- Closes the greased room of two gearwheels in a robot's hand, and comes off for service.
- Joint face: flat, machined iron rim, 14 mm wide. Its outer edge is two arcs of 77 mm radius, centred 112.5 mm apart and joined by straight sides.
- Inside: a shaft end stands 1 mm below the joint face, the wheels 4 mm below it.
- Grease: one inlet and one outlet, on opposite sides of the wheels' line of centres. Both take M10 × 1 taper plugs, 8 mm long.
- Must keep out water at IP67, with liquid gasket in the joint.
- 1,500 a year.

With only 1 mm to the shaft end, nothing may reach inward, so the cover is a flat plate. Mild steel sheet, laser cut to the rim's outline, needs no mould or pattern and little machining.

The plate is 6 mm thick for two reasons. It gives the M10 × 1 plugs six turns of thread without a welded boss, and it stays stiff along the straight sides, where the screws are 112.5 mm apart. An 8 mm plug then stands 2 mm proud outside and ends flush inside, clear of the wheels.

Eight M6 screws lie on 70 mm radii, in the middle of the 14 mm rim. Round the ends they are 70 mm apart. The grease holes sit midway between the wheel centres, 46 mm to either side, so fresh grease crosses the mesh before it leaves.

After tapping, the plate is tumbled to break its edges and painted on its outer face and edge. The underside and both threads are masked, since gasket and plugs must seal on bare steel.

CAD program (CadQuery, mm):

```python
"""Gear cover."""

import cadquery as cq

CHEEK_R = 77
GEAR_COVER_THICK = 6
CROSS_OFFSET = 2.5 * 45  # module * teeth
SCREW_CIRCLE = 140
SCREW_CLEAR = 6.6  # M6, ISO 273
PLUG_D = 10

result = (
    cq.Workplane("XY")
    .moveTo(CROSS_OFFSET / 2, 0)
    .slot2D(CROSS_OFFSET + 2 * CHEEK_R, 2 * CHEEK_R)
    .extrude(GEAR_COVER_THICK)
    # clearance holes for screws
    .faces(">Z")
    .workplane(origin=(0, 0, 0))
    .polarArray(SCREW_CIRCLE / 2, 90, 180, 4)
    .hole(SCREW_CLEAR)
    .faces(">Z")
    .workplane(origin=(CROSS_OFFSET, 0, 0))
    .polarArray(SCREW_CIRCLE / 2, -90, 180, 4)
    .hole(SCREW_CLEAR)
    # ports, tapped through
    .faces(">Z")
    .workplane(origin=(0, 0, 0))
    .pushPoints([(CROSS_OFFSET / 2, side * 46) for side in (1, -1)])
    .hole(PLUG_D)
)
```
